This is a pull starter's fixed body. Depths run from the engine's screw pads; angles run counterclockwise from one screw, seen from the engine.

- Four M5 screws with 10 mm washers, on a 50 mm square round the axis.
- A 54 mm reel turns on it: bore 12.25 mm, underside 23.8 deep. A driver above, from 16 deep, has a 10.65 mm bore. A 12 mm washer, 8.4 deep, retains both with a 4 × 20 mm thread-forming screw.
- A spiral spring, 5 mm high under the reel, hooks on at 8.5 mm radius, 0°. The reel's case wall round it, 49.3 to 52.3 mm across, reaches 28.8 deep.
- The 2.5 mm rope leaves toward 121°, 17 deep and 18.5 mm off the axis toward 211°, through a pressed-in bush with an 8.09 mm shank. The handle's 14.4 mm foot rests round the bush, 36.5 mm out.
- Side loads: 290 N on the driver, 6 deep; 150 N from the rope, 18 deep.
- Cooling air passes through.
- 100,000 a year, cheaply.

One moulding in PA6-GF30 includes the bearing post, which saves a steel pin.

The post is 12 mm thick under the reel and 10.4 mm under the driver. At its root both side loads together give (290 × 18 + 150 × 6.3) / 176 = 35 MPa. A 1.4 mm fillet, a gusseted collar and a floor thickened to 3.8 mm support it. The tapered pilot hole runs below the root, so the screw does too.

A curved wall round the collar holds the spring's hook. A guard wall stands about 0.9 mm off the reel, too close for the rope to slip past, and opens into a pocket at the outlet. Beyond it, an 8 mm hole takes the bush, and a 12.6 mm ring seats the handle's foot.

The screw bosses are counterbored from the back, leaving 4 mm under the screws. Seven vents pierce the shoulder, and a ring rib crosses them. The mould needs one slide, for the outlet.

The model, in CadQuery:

```python
"""Housing, engine side up, with its back on z = 0 and the 0° screw on +x. The screw pads are at z = 33, so depth is 33 - z."""

import math
import cadquery as cq

DRAFT = 0.6
END_PLAY, ROOT_R, LEAD_IN = 0.4, 0.5, 0.7
RIM_R, HEIGHT, WALL, SKIRT_Z = 48, 35, 2, 31
FLOOR_R, SHOULDER_R = 26.5, 120
BOLT_SQUARE, BOLT_HOLE = 50, 5.4  # crankcase face: four M5 screws on a 50 mm square
BOLT_R = BOLT_SQUARE / math.sqrt(2)
BOSS_R, BOSS_Z, BOSS_COLLAR_R = 6.7, 33, 7.3
BOLT_SEAT_D, BOLT_SEAT_Z = 10.4, 29  # takes an ISO 7089 M5 washer
GUARD_R, GUARD_WALL, GUARD_Z = 28.1, 1.4, 32.4
RING_R, RING_WALL, RING_Z, RING_FROM, RING_SPAN = 38, 2, 24, 180, 316
VENT_IN, VENT_MID, VENT_OUT = 29.3, 36.5, 43
VENT_TIP, VENT_BOW, VENT_SPAN = 11, (-1, 20.5), 24  # degrees at those three radii
VENT_FROM, VENT_STEP, VENTS = 205.5, 28.9, (0, 1, 3, 4, 6, 7, 9)  # none at the bosses
POST_R, POST_TIP_R, POST_Z, POST_ROOT_R = 6, 5.2, 24.6, 1.4  # greased
PILOT_D = 3.5  # at its mouth; 3.1 at the screw's tip
PAD_Z, PAD_R, PAD_EDGE_Z = 3.8, 15, 2.6  # the thick floor bears the side load on the driver
RIBS, RIB, RIB_OUT = 12, 1.4, 24  # they end inside the reel's spring case
ARBOR_R, HOOK_WALL, ARBOR_GAP = 8.5, 1.5, 80
GUSSETS, GUSSET_STEP, GUSSET_SPAN = 5, 60, 20
OUTLET_TURN, OUTLET_OFFSET, OUTLET_Z = 31, 18.5, 16
OUTLET = cq.Location((0, 0, 0), (0, 0, 1), OUTLET_TURN) * cq.Location((-OUTLET_OFFSET, 0, OUTLET_Z))
POCKET_Y, POCKET_LEFT, POCKET_RIGHT, POCKET_KNEE, POCKET_ARC = 31.5, -6.5, 12.2, 20, (90, 172)
HUMP_R, POCKET_CORNER_R = 12, 0.8
TROUGH_R, SOCKET_Y, SEAT_Y, SEAT_D = 6.6, 33.4, 36.5, 12.6
GUIDE_FLANGE_D = 10
GUIDE_D = 8
GUIDE_NOSE_L = 2.6
GUIDE_Y = POCKET_Y - (GUARD_Z - OUTLET_Z + GUIDE_FLANGE_D / 2) * math.tan(math.radians(DRAFT))
GUIDE_SHANK_L = SEAT_Y - GUIDE_Y
GUIDE_L = GUIDE_SHANK_L + GUIDE_NOSE_L
WEB_Z = 9.2
CASE_R = 25.4
HUB_Z = 17
STRIP_T = 0.35
STRIP_HOOK_R = 1.1
HOOK_PLAY = STRIP_HOOK_R - (STRIP_T + HOOK_WALL) / 2  # a side, between a hook and the wall in it
SCREW_D = 4


def polar(r, angle):
    return r * math.cos(math.radians(angle)), r * math.sin(math.radians(angle))


def lean(height):
    """What a drafted wall gains over this height."""
    return height * math.tan(math.radians(DRAFT))


def drafted(outline, height, gain):
    """Solid from a level outline to the same outline, grown by the gain, at this height above it."""
    end = outline.offset2D(gain, "intersection")[0].moved(cq.Location((0, 0, height)))
    return cq.Workplane(obj=cq.Solid.makeLoft([outline, end]))


def across_rope(y):
    """The plane across the outlet: x as the outlet's, normal outward along the rope, y downward."""
    origin = (OUTLET * cq.Location((0, y, 0))).toTuple()[0]
    return cq.Plane(origin, (*polar(1, OUTLET_TURN), 0), (*polar(1, OUTLET_TURN + 90), 0))


def curved_wall(r, width, start, span, z):
    """Outline of a round-ended wall about the axis."""
    inner, outer = r - width / 2, r + width / 2
    end, middle = start + span, start + span / 2
    # The caps' crowns lie on the tangents at the wall's ends
    (x0, y0), (x1, y1) = polar(r, start), polar(r, end)
    (u0, v0), (u1, v1) = polar(width / 2, start - 90), polar(width / 2, end + 90)
    return (
        cq.Workplane(origin=(0, 0, z))
        .moveTo(*polar(outer, start))
        .threePointArc(polar(outer, middle), polar(outer, end))
        .threePointArc((x1 + u1, y1 + v1), polar(inner, end))
        .threePointArc(polar(inner, middle), polar(inner, start))
        .threePointArc((x0 + u0, y0 + v0), polar(outer, start))
        .close()
        .val()
    )


def sector(inner, outer, start, span, z, inset=0):
    """Outline of a part of a ring about the axis, with radial ends, drawn in by the inset on all sides."""
    inner, outer = inner + inset, outer - inset
    end, middle = start + span, start + span / 2
    near, far = (math.degrees(math.asin(inset / r)) for r in (inner, outer))
    return (
        cq.Workplane(origin=(0, 0, z))
        .moveTo(*polar(inner, start + near))
        .lineTo(*polar(outer, start + far))
        .threePointArc(polar(outer, middle), polar(outer, end - far))
        .lineTo(*polar(inner, end - near))
        .threePointArc(polar(inner, middle), polar(inner, start + near))
        .close()
        .val()
    )


def dish(inset=0):
    """The housing's outer form, or with an inset the room in it."""
    foot, knee = (FLOOR_R - inset / 2, inset), (RIM_R - 0.2 - inset, SKIRT_Z)
    return (
        cq.Workplane("XZ")
        .moveTo(*foot)
        .lineTo(0, inset)
        .lineTo(0, HEIGHT + inset)
        .lineTo(RIM_R - 0.9 * inset, HEIGHT + inset)
        .lineTo(*knee)
        .radiusArc(foot, SHOULDER_R - inset)
        .close()
        .revolve()
    )


def half_round(radius, y, way):
    """Outline across the rope, with drafted sides that run on downward (way 1) or upward (way -1)."""
    reach, splay = 10, 1.5
    side, rise = polar(radius, splay)
    out, run = polar(reach, 90 - splay)
    return (
        cq.Workplane(across_rope(y))
        .moveTo(-side, -way * rise)
        .threePointArc((0, -way * radius), (side, -way * rise))
        .lineTo(side + out, way * (run - rise))
        .lineTo(-side - out, way * (run - rise))
        .close()
    )


def channel(radius, y, length, way):
    """A half round along the rope."""
    return half_round(radius, y, way).extrude(length)


def housing_outside():
    """The dish with the bulge under the rope guide."""
    return dish().union(channel(TROUGH_R + WALL, SOCKET_Y, -15, -1))


def guard_entry(outer, inner):
    """Where the line from a point outside the guard's circle to one within it enters the circle."""
    origin = cq.Vector(*outer)
    way = (cq.Vector(*inner) - origin).normalized()
    along = origin.dot(way)
    point = origin + way * (-along - math.sqrt(along**2 - origin.dot(origin) + GUARD_R**2))
    return point.x, point.y


def guard_outline():
    """Inside of the guard wall at its top: a circle that opens into the outlet's pocket."""
    left, right = POCKET_LEFT - OUTLET_OFFSET, POCKET_RIGHT - OUTLET_OFFSET
    start, end = (polar(GUARD_R - 0.05, angle) for angle in POCKET_ARC)
    start = guard_entry((right, POCKET_Y), start)
    end = guard_entry((left, POCKET_KNEE), end)
    return (
        cq.Workplane(cq.Plane((0, 0, GUARD_Z), (*polar(1, OUTLET_TURN), 0), (0, 0, 1)))
        .moveTo(*start)
        .lineTo(right, POCKET_Y)
        .lineTo(left + POCKET_CORNER_R, POCKET_Y)
        .radiusArc((left, POCKET_Y - POCKET_CORNER_R), -POCKET_CORNER_R)
        .lineTo(left, POCKET_KNEE)
        .lineTo(*end)
        .threePointArc(polar(GUARD_R, sum(POCKET_ARC) / 2 + 180), start)
        .close()
        .val()
    )


def post():
    """The post, tied by gussets to the arbor. The rewind spring's hook drops into the arbor's gap and is turned onto its end"""
    collar, step = WEB_Z - END_PLAY, HUB_Z - LEAD_IN
    span = 360 - ARBOR_GAP + math.degrees(HOOK_PLAY / ARBOR_R)
    arbor = cq.Workplane(obj=cq.Solid.makeLoft([
        curved_wall(ARBOR_R, HOOK_WALL, ARBOR_GAP, span, PAD_Z),
        curved_wall(ARBOR_R, HOOK_WALL - 2 * lean(WEB_Z - PAD_Z), ARBOR_GAP, span, WEB_Z),
    ]))
    # leads the spring's first turn on
    arbor = arbor.intersect(cq.Workplane(obj=cq.Solid.makeCone(ARBOR_R + WEB_Z / 2, ARBOR_R, WEB_Z)))

    form = (
        cq.Workplane("XZ")
        .polyline([
            (0, PAD_Z), (ARBOR_R, PAD_Z), (ARBOR_R, collar), (POST_R + lean(step - collar), collar), (POST_R, step),
            (POST_TIP_R + lean(POST_Z - HUB_Z), HUB_Z), (POST_TIP_R + lean(END_PLAY), POST_Z - END_PLAY),
            (POST_TIP_R - END_PLAY, POST_Z), (0, POST_Z),
        ])
        .close()
        .revolve()
        .edges(cq.selectors.BoxSelector(
            (-POST_R - 1, -POST_R - 1, collar - 0.1), (POST_R + 1, POST_R + 1, collar + 0.1), boundingbox=True))
        .fillet(POST_ROOT_R)
    )

    top = WEB_Z + 1
    starts = [ARBOR_GAP + k * GUSSET_STEP for k in range(GUSSETS)]
    for start, end in zip(starts, [*starts[1:], 360 + ARBOR_GAP]):
        room = (POST_R + 0.2, ARBOR_R + 1, start + GUSSET_SPAN, end - start - GUSSET_SPAN)
        pocket = cq.Solid.makeLoft([sector(*room, PAD_Z, lean(top - PAD_Z)), sector(*room, top)])
        form = form.cut(cq.Workplane(obj=pocket).faces("<Z").edges().fillet(ROOT_R))
    return form.union(arbor)


def bolt_seat():
    """Counterbore from the back, and the screw's hole."""
    return (
        cq.Workplane("XZ")
        .polyline([
            (0, 0), (BOLT_SEAT_D / 2 + lean(BOLT_SEAT_Z), 0), (BOLT_SEAT_D / 2, BOLT_SEAT_Z),
            (BOLT_HOLE / 2 + lean(BOSS_Z - BOLT_SEAT_Z), BOLT_SEAT_Z), (BOLT_HOLE / 2, BOSS_Z), (0, BOSS_Z),
        ])
        .close()
        .revolve()
    )


def socket(length=20):
    radius = HUMP_R - WALL
    return cq.Workplane(obj=cq.Solid.makeLoft([
        half_round(radius, SOCKET_Y, 1).val(),
        half_round(radius + lean(length), SOCKET_Y + length, 1).val(),
    ]))


def guide_hole():
    return cq.Workplane(across_rope(GUIDE_Y - 0.2)).circle(GUIDE_D / 2).extrude(GUIDE_L)


bolts = [(*polar(BOLT_R, 90 * k), 0) for k in range(4)]

inside = guard_outline()
guard_depth = GUARD_Z + 1
boss_collar = cq.Solid.makeCone(
    BOSS_COLLAR_R + lean(guard_depth), BOSS_COLLAR_R, guard_depth, cq.Vector(-BOLT_R, 0, -1))
guard_room = drafted(inside, -guard_depth, -lean(guard_depth)).cut(cq.Workplane(obj=boss_collar))
guard = drafted(inside.offset2D(GUARD_WALL)[0], -guard_depth, lean(guard_depth)).cut(guard_room)

housing = cq.Workplane().cylinder(2 * HEIGHT, RIM_R + 2).cut(dish(WALL))

# Vents, swept like fan blades
vent = (
    cq.Workplane()
    .moveTo(*polar(VENT_IN, 0))
    .threePointArc(polar(VENT_MID, VENT_BOW[0]), polar(VENT_OUT, 0))
    .threePointArc(polar(VENT_OUT, VENT_SPAN / 2), polar(VENT_OUT, VENT_SPAN))
    .threePointArc(polar(VENT_MID, VENT_BOW[1]), polar(VENT_IN, VENT_TIP))
    .threePointArc(polar(VENT_IN, VENT_TIP / 2), polar(VENT_IN, 0))
    .close()
    .val()
)
vent = vent.fillet2D(ROOT_R, [v for v in vent.Vertices() if v.Center().Length > VENT_MID])
shaft = drafted(vent, SKIRT_Z, lean(SKIRT_Z))
for k in VENTS:
    housing = housing.cut(shaft.rotate((0, 0, 0), (0, 0, 1), VENT_FROM + k * VENT_STEP))

# Ring rib, guard wall, hump and bosses
ring_foot = RING_WALL / 2 + lean(RING_Z)
ring = (
    cq.Workplane("XZ")
    .polyline([
        (RING_R - ring_foot, 0), (RING_R + ring_foot, 0),
        (RING_R + RING_WALL / 2, RING_Z), (RING_R - RING_WALL / 2, RING_Z),
    ])
    .close()
    .revolve(RING_SPAN, (0, 0, 0), (0, 1, 0))
    .edges("%CIRCLE and >Z")
    .fillet(ROOT_R)
    .rotate((0, 0, 0), (0, 0, 1), RING_FROM)
)
housing = (
    housing.union(ring)
    .union(guard)
    .union(channel(HUMP_R, POCKET_Y + 0.5, 16, 1))
    .cut(channel(TROUGH_R, SOCKET_Y, -15, -1).intersect(guard_room))
)
boss = (
    cq.Workplane(obj=cq.Solid.makeCone(BOSS_R + lean(BOSS_Z), BOSS_R, BOSS_Z))
    .faces(">Z")
    .edges()
    .fillet(0.5)
)
for bolt in bolts:
    housing = housing.union(boss.translate(bolt))

# The floor thickens toward the post, and its ribs carry the rewind spring
pad = (
    cq.Workplane("XZ")
    .polyline([(0, 1), (GUARD_R, 1), (GUARD_R, PAD_EDGE_Z), (CASE_R, PAD_EDGE_Z), (PAD_R, PAD_Z), (0, PAD_Z)])
    .close()
    .revolve()
)
ribs = (
    cq.Workplane(origin=(0, 0, 1))
    .polarArray((PAD_R - 1 + RIB_OUT) / 2, 180 / RIBS, 360, RIBS)
    .rect(RIB_OUT - PAD_R + 1, RIB)
    .extrude(PAD_Z - 1, taper=DRAFT)
)
housing = housing.union(pad).union(ribs).intersect(housing_outside())
for bolt in bolts:
    housing = housing.cut(bolt_seat().translate(bolt))

# Socket for the handle's foot, with the seat that holds the guide
seat = cq.Solid.makeCone(SEAT_D / 2 + 0.1, SEAT_D / 2, SEAT_Y - SOCKET_Y).moved(cq.Location(across_rope(SOCKET_Y)))
housing = housing.cut(socket()).union(cq.Workplane(obj=seat)).cut(guide_hole()).union(post())

# Pilot hole for the centre screw, which reaches down past the post's root
pilot = (
    cq.Workplane("XZ")
    .polyline([
        (0, WALL), (PILOT_D / 2 - lean(POST_Z - WALL), WALL), (PILOT_D / 2, POST_Z - 1),
        (SCREW_D / 2 + 0.1, POST_Z), (0, POST_Z),
    ])
    .close()
    .revolve()
)
result = housing.cut(pilot)
```
